This plate is the upper deck of a quadcopter: it carries battery and payload, and ties the frame together.

- Datum: the aircraft's centre; x runs aft.
- Standoffs with M3 threads stand under it at (-101, ±18), (±34.5, ±20) and (108, ±18) mm.
- Two 2.5 mm camera cheeks come up from below at y = 11 to 13.5 on both sides. Each has a tab from x = -95 to -88.
- A battery socket sits at x = 96.5. Its body is 10.6 x 21.2 mm and hangs through the plate; its flange rests on top, with M2.5 screws at y = ±16.25.
- Two 20 mm straps loop round the plate at x = -3 and 71.
- Load: 52 N at rest and three times that on landing, shared by the bays either side of x = 34.5.
- At the plate's height, a tail fitting begins at x = 112.3.
- Dry weather; no conductive dust at the router.
- 2,000 a year.

The longest bay, 73.5 mm between standoffs, governs the thickness. Half the landing load at its middle gives 78 × 73.5 / 4 = 1,430 N mm. On a section 40 mm wide and 2 mm thick that is 54 MPa, which phenolic laminate of a 100 MPa grade bears. The plate is routed from 2 mm sheet.

It is 49 mm wide under the front strap and 40 mm under the rear one. The edge widens again at both ends of that waist, so the rear strap can't creep out of it.

The slots for the cheeks are 2.7 mm wide with round ends, so the cutter needs no square corners. The socket's window is 11.6 x 22.2 mm, 0.5 mm clear all round. Beside it, two 4.2 mm holes take pressed-in nuts, so the socket's screws turn from above with no spanner held under the deck. Four vents, two cranked slots and a 5 mm eye complete the outline.

The part in build123d (millimetres):

```python
"""Top plate."""

from build123d import *

CORNERS = [(1, 1), (-1, 1), (-1, -1), (1, -1)]
TOP_T = 2
M3_CLEAR = 3.2
PRESS_NUT_HOLE = 4.2
CORNER_R, SLOT_W = 2, 2.4
NOSE_POST, MID_POST, TAIL_POST = (-101, 18), (34.5, 20), (108, 18)
TAIL_END = 112
TOP_EDGE = [(TAIL_END, 22), (88, 22), (85, 20), (43, 20), (38, 24.5), (-54, 24.5), (-61, 19), (-94, 19), (-98, 22.5), (-103.5, 22.5), (-106.5, 19), (-106.5, 11), (-103, 7)]
TOP_SLOT = [(-84, 5), (-82, 3.7), (-66, 3.7)]
TOP_VENT = [(-40, 7), (-34, 4.5), (-29, 4.5), (-25, 7.5), (-29, 10.5), (-34, 10.5)]
TOP_VENT_MIRROR_X = -2.5  # the rear pair of vents mirrors the front pair
TOP_EYE_X, TOP_EYE_D = 48, 5
VENT_R = 1.3
CHEEK_T = 2.5
CHEEK_Y = 11
TAB_PLAY = 0.2
TAB_BITE = 0.7  # a tab's corners reach into the round ends of its slot
TOP_TAB = (-95, -88)
SOCKET_X = 96.5
XT90_SCREW_Y = 16.25
XT90_WINDOW = (11.6, 22.2)


def both_sides(half):
    """A closed outline from its half at +y."""
    return [*half, *[(x, -y) for x, y in reversed(half)]]


def pair(x, y):
    return [(x, y), (x, -y)]


def four(x, y, at=0):
    return [(at + i * x, j * y) for i, j in CORNERS]


def outline(points, radius=0):
    """A face with these corners, rounded."""
    area = sum(a[0] * b[1] - b[0] * a[1] for a, b in zip(points, [*points[1:], points[0]]))
    with BuildSketch() as face:
        Polygon(*(points if area > 0 else points[::-1]), align=None)
        if radius:
            fillet(face.vertices(), radius)
    return face.sketch


def cranked_slot(points):
    """A slot of SLOT_W along a line of straights."""
    with BuildSketch() as slot:
        with BuildLine():
            FilletPolyline(*points, radius=SLOT_W)
            offset(amount=SLOT_W / 2)
        make_face()
    return slot.sketch


def tab_slots(tab):
    with BuildSketch() as slots:
        with Locations(*pair(sum(tab) / 2, CHEEK_Y + CHEEK_T / 2)):
            SlotCenterToCenter(tab[1] - tab[0] - TAB_BITE, CHEEK_T + TAB_PLAY)
    return slots.sketch


def flipped(points):
    return [(x, -y) for x, y in points]


END_POSTS = pair(*NOSE_POST) + pair(*TAIL_POST)
POSTS = four(*MID_POST) + END_POSTS

rear_vent = [(2 * TOP_VENT_MIRROR_X - x, y) for x, y in TOP_VENT]
with BuildPart() as plate:
    with BuildSketch():
        add(outline(both_sides(TOP_EDGE), CORNER_R))
        add([cranked_slot(TOP_SLOT), cranked_slot(flipped(TOP_SLOT)), tab_slots(TOP_TAB)], mode=Mode.SUBTRACT)
        add([outline(v, VENT_R) for v in (TOP_VENT, flipped(TOP_VENT), rear_vent, flipped(rear_vent))], mode=Mode.SUBTRACT)
        with Locations((SOCKET_X, 0)):
            RectangleRounded(*XT90_WINDOW, VENT_R, mode=Mode.SUBTRACT)
    extrude(amount=TOP_T)
    with Locations(*POSTS):
        Hole(M3_CLEAR / 2)
    with Locations(*pair(SOCKET_X, XT90_SCREW_Y)):
        Hole(PRESS_NUT_HOLE / 2)
    with Locations((TOP_EYE_X, 0)):
        Hole(TOP_EYE_D / 2)

result = plate.part
```
